A flight case that weighs 39 kg together with the show robot on it needs a bottom board, 20 a year, to close the space between four walls whose inner faces are 549 mm apart across and 569 mm apart front to back. Measured from the board's middle, rubber feet go on from below at (±261, ±271) mm with 4.2 mm screws that reach 11 mm in; edge profiles lie under it with 4 mm rivets at (±170, ±274) and (±264, ±170); on top sit a power supply, with 3.5 mm screws at x = 80 and 160, y = 5 and 235, and a relay, with the same screws at x = −40, y = 97 and 203, all entering up to 11.5 mm. When the case is rocked onto two feet, each pushes up with about 190 N.

The board has to take screws from both faces and pass the weight to four feet near its corners. Plywood does that cheaply, holds wood screws and glues to the walls. I make it 12 mm thick, so that the longest screw, 11.5 mm in, stays inside and the feet's screws still get 11 mm of bite.

It is routed to 549 × 569 mm, the full room between the walls, which leaves a close joint for the glue all round. The feet sit 13.5 mm in from the edges, so their 190 N goes almost straight up into the walls and hardly bends the board.

All holes go straight through and are made in the same setting as the outline: eight of 4.1 mm for the rivets, four 3 mm pilots for the feet and six 2.5 mm pilots for the electrical units.

CAD program (build123d, mm):

```python
"""Floor."""

from build123d import *

CASE_W = 570
CASE_D = 590
Z = Vector(0, 0, 1)
BOTH = (1, -1)
HANGING = (Align.CENTER, Align.CENTER, Align.MAX)


def corners(a, b):
    return [(i * a, j * b) for i in BOTH for j in BOTH]


def on_z(z, points):
    return [(a, b, z) for a, b in points]


def at(point, way=Z, across=None):
    """A place whose z points along way."""
    return Location(Plane(point, x_dir=across, z_dir=way))


def drill(points, way, d, depth, mouth=None):
    """Holes in the face that looks along way; mouth is the diameter of a 90 degree countersink or lead-in."""
    with Locations(*(at(p, way) for p in points)):
        Cylinder(d / 2, depth, align=HANGING, mode=Mode.SUBTRACT)
        if mouth:
            Cone(d / 2, mouth / 2, (mouth - d) / 2, align=HANGING, mode=Mode.SUBTRACT)


PLY = 9
FLOOR = 12
PROFILE_WALL = 1.5
BOTTOM_RIVETS = (-170, 170)
FLOOR_RIVET_IN = 21
RIVET_HOLE = 4.1
SUPPLY_AT = (120, 120)
SUPPLY_SCREWS = corners(40, 115)
RELAY_AT = (-40, 150)
RELAY_SCREWS = [(0, 53), (0, -53)]
FEET = corners(CASE_W / 2 - 24, CASE_D / 2 - 24)
FLOOR_RIVETS = [(a, side * (CASE_D / 2 - FLOOR_RIVET_IN)) for side in BOTH for a in BOTTOM_RIVETS] + [(side * (CASE_W / 2 - FLOOR_RIVET_IN), a) for side in BOTH for a in BOTTOM_RIVETS]
FLOOR_SCREWS = [(c[0] + a, c[1] + b) for c, spots in ((SUPPLY_AT, SUPPLY_SCREWS), (RELAY_AT, RELAY_SCREWS)) for a, b in spots]

with BuildPart() as floor:
    Box(CASE_W - 2 * (PROFILE_WALL + PLY), CASE_D - 2 * (PROFILE_WALL + PLY), FLOOR, align=HANGING)
    drill(on_z(0, FLOOR_RIVETS), Z, RIVET_HOLE, FLOOR)
    drill(on_z(0, FLOOR_SCREWS), Z, 2.5, FLOOR)
    drill(on_z(0, FEET), Z, 3, FLOOR)

result = floor.part
```
